Five equal slats make the sitting surface of a garden chair, which comes to 10,000 slats a year. Each spans 290 mm between the facing edges of two wooden cross rails, 28 mm thick, that can take its ends up to 17.5 mm deep. The slats stand at 55 mm pitch. Gaps of 8 to 16 mm let rain through without being felt.

A 160 kg sitter may rest on only three of them, which puts 520 N on the middle of one. Bare legs and thin clothing touch the long edges.

At 10,000 a year the slat should need only moulding and a saw cut, so it has one section all along and square ends. Beech strip of 42 × 12 mm leaves 13 mm gaps at the given pitch.

With 520 N in the middle of 290 mm, bending is 38 N m, or about 39 MPa. That is well within beech's bending strength of roughly 100 MPa. At 9 mm thick the stress would rise to about 70 MPa, too close for wood that gets wet.

All four long edges have a 3 mm radius, for comfort and so that varnish does not thin out on them. The length is 324 mm, which puts 17 mm into each rail and stays clear of the bottom of a 17.5 mm recess.

The model, in CadQuery:

```python
"""Seat slat."""

import cadquery as cq

ROUND = 3
SLAT_IN_RAIL = 17
SEAT_DEPTH = 420
REAR_RAIL_W = 60
FRONT_RAIL_W = 70
OPENING_L = SEAT_DEPTH - REAR_RAIL_W - FRONT_RAIL_W
SLAT_T = 12
SEAT_SLAT_W = 42

result = (
    cq.Workplane("XY")
    .box(SEAT_SLAT_W, SLAT_T, OPENING_L + 2 * SLAT_IN_RAIL)
    .edges("|Z")
    .fillet(ROUND)
)
```
